Needed: the driven sprocket for each wheel of a 100 kg combat robot, four a year, as light as will last a season of three-minute matches.

It runs on 08B chain (pitch 12.7, roller 8.51, 7.75 between the inner plates) from a 12-tooth sprocket, and must gear down by 2.67:1. The whole torque of one side can land on a single wheel: 71 N m at the peak, either direction, with shocks.

The wheel's hub offers a 63.94 mm spigot against a flat shoulder of 96 mm, with four M8 threads on an 80 mm circle. The chain is open to dust and arena debris and gets a wipe of oil.

The ratio asks for 12 × 2.67 = 32 teeth, which gives a pitch radius of 64.8 mm and 135 mm over the tips. At 71 N m the chain pulls with 1.1 kN, shared by several teeth, so strength isn't the issue. Mass and wear are.

A steel plate of this size weighs about 0.5 kg, an aluminium one about 0.2. I take 7075-T6 and hard anodise it against the rollers. It will wear sooner than steel, which short matches allow.

The plate is 7.2 mm thick, so it enters the chain's 7.75 mm with a little play, and the teeth narrow toward their tips to catch a chain that swings. The blank is turned and the tooth gaps are milled.

A 64 mm bore centres it on the spigot, with a 0.5 mm chamfer on the edge that goes on first. Four 9 mm holes take the screws, with 16 mm of metal between them and the tooth roots.

The model, in CadQuery:

```python
"""Wheel sprocket."""

import math
import cadquery as cq

CHAIN_08B = dict(pitch=12.7, roller=8.51, inner=7.75, link=11.3, pin=4.45, width=17, joint=3.9, high=11.81, waist=9.4, plate=1.55, tooth=7.2)  # ISO 606
WHEEL_TEETH = 32


def pitch_radius(chain, teeth):
    return chain["pitch"] / 2 / math.sin(math.pi / teeth)


M8_CLEAR = 9
EDGE = 0.5  # lead-in chamfer of turned pieces
HUB_D = 64
HUB_PCD = 80
HUB_SCREWS = 4


def tip_radius(chain, teeth):
    return round(pitch_radius(chain, teeth) + 0.21 * chain["pitch"], 1)


def tooth_gap(chain, teeth):
    """One gap of an ISO 606 sprocket, on +x: the roller's seat, a point on the flank and the flank's end beyond the tips."""
    seat, flank, spread = 0.505 * chain["roller"], 0.12 * chain["roller"] * (teeth + 2), math.radians(70 - 45 / teeth)
    pitch_r, reach = pitch_radius(chain, teeth), tip_radius(chain, teeth) + 0.3
    end = cq.Vector(pitch_r - seat * math.cos(spread), seat * math.sin(spread))
    centre = cq.Vector(pitch_r - (seat + flank) * math.cos(spread), (seat + flank) * math.sin(spread))
    turn = math.atan2(centre.y, centre.x) - math.acos((centre.Length ** 2 + reach ** 2 - flank ** 2) / (2 * centre.Length * reach))
    tip = cq.Vector(reach * math.cos(turn), reach * math.sin(turn))
    return pitch_r - seat, end, centre + ((end + tip) * 0.5 - centre).normalized() * flank, tip


def tooth_taper(chain):
    """How far down the tooth its sides lean in, and by how much."""
    return chain["pitch"] / 2, 0.13 * chain["pitch"]


def toothed_plate(chain, teeth):
    """Sprocket plate centred on z = 0, with a gap on +x; the teeth narrow toward their tips."""
    floor, end, flank, tip = tooth_gap(chain, teeth)
    outside, half, (reach, taper) = tip_radius(chain, teeth), chain["tooth"] / 2, tooth_taper(chain)
    root = outside - reach
    plate = (
        cq.Workplane("XZ")
        .polyline([(0, -half), (root, -half), (outside, taper - half), (outside, half - taper), (root, half), (0, half)])
        .close()
        .revolve(360, (0, 0), (0, 1))
    )
    gap = (
        cq.Workplane("XY")
        .moveTo(end.x, end.y)
        .threePointArc((floor, 0), (end.x, -end.y))
        .threePointArc((flank.x, -flank.y), (tip.x, -tip.y))
        .lineTo(outside + 1, -tip.y)
        .lineTo(outside + 1, tip.y)
        .lineTo(tip.x, tip.y)
        .threePointArc((flank.x, flank.y), (end.x, end.y))
        .close()
        .extrude(half, both=True)
        .val()
    )
    gaps = cq.Workplane("XY").polarArray(0, 0, 360, teeth).eachpoint(lambda loc: gap.moved(loc))
    return plate.cut(gaps)


def make_wheel_sprocket():
    return (
        toothed_plate(CHAIN_08B, WHEEL_TEETH)
        .faces(">Z")
        .workplane(origin=(0, 0, 0))
        .hole(HUB_D)
        .polarArray(HUB_PCD / 2, 180 / HUB_SCREWS, 360, HUB_SCREWS)
        .hole(M8_CLEAR)
        .faces(">Z")
        .edges("%CIRCLE")
        .filter(lambda edge: math.isclose(edge.radius(), HUB_D / 2))
        .chamfer(EDGE)
    )


result = make_wheel_sprocket()
```
